A grapple's tine swings through 71 degrees on a fixed 22 mm pin, in a fork 140 mm wide inside. We need the tine's half of that hinge.
- The pin bears in two bronze bushes, 22 × 28 mm and 30 mm long. Each has a collar 34 mm across and 3 mm thick, which runs against the fork. Allow 1 mm of total end float.
- The tine's two side plates are 5 mm thick, with outer faces 134 mm apart and 38.4 mm holes.
- Load: up to 32 kN across the pin when the tine stalls.
- It needs grease from outside through an M6 nipple, 7 mm across flats. A shield 55 mm wide covers the middle.
- It works in grit, and 400 are needed a year.

Two bushes far apart hold the tine straight and load the pin close to the fork's plates. The simplest carrier for them is one tube right across the tine, of S355, faced to length and chamfered.

**Length:** 140 mm, less two 3 mm collars and 1 mm of float, is 133 mm. Each end then lies 0.5 mm inside its side plate's outer face.

**Section:** 38 mm outside and 28 mm inside. The 5 mm wall matches the side plates to which it is welded. A 2.5 mm chamfer round each end makes a groove for the outer weld. The bore is reamed after welding, which would otherwise distort the bush seats.

**Grease:** the nipple's hole is 36 mm from the middle. It opens just inside the end of one bush, which begins 39.5 mm from the middle, and the nipple clears the shield. The space between the bushes fills with grease and feeds both.

The model, in FreeCAD:

```python
"""Hinge boss. It takes a bush in each end; the nipple fills the room between them with grease."""

import FreeCAD as App
import Part
from FreeCAD import Vector

EDGE = 0.5
CHEEK_IN = 70
END_FLOAT = 1  # of a tube in its fork, and of a pin, whose nut is tightened on its shoulder
BUSH_D = 28
COLLAR_T = 3
BOSS_D, BOSS_PREP = 38, 2.5  # the hinge boss is welded through the side plates from both faces, and dressed flush with its ends
BODY_TUBE = 2 * (CHEEK_IN - COLLAR_T) - END_FLOAT
NIPPLE_THREAD = 6
HINGE_NIPPLE_Y = 36


def section(*points):
    """A half section (radius, z), to revolve about Z."""
    corners = [Vector(r, 0, z) for r, z in points]
    return Part.Face(Part.makePolygon(corners + corners[:1]))


def ring_section(bore, outside, z0, z1, outer=0.0, inner=0.0):
    """The half section of a ring, with chamfers on its outer and inner edges."""
    r, R = bore / 2, outside / 2
    points = [(r + inner, z0), (R - outer, z0), (R, z0 + outer), (R, z1 - outer), (R - outer, z1), (r + inner, z1), (r, z1 - inner), (r, z0 + inner)]
    return section(*dict.fromkeys(points))


tube = ring_section(BUSH_D, BOSS_D, -BODY_TUBE / 2, BODY_TUBE / 2, BOSS_PREP, EDGE).revolve(Vector(0, 0, 0), Vector(0, 0, 1), 360)
tube = tube.cut(Part.makeCylinder(NIPPLE_THREAD / 2, BOSS_D, Vector(0, 0, HINGE_NIPPLE_Y), Vector(1, 0, 0)))

result = tube
Part.show(result)
```
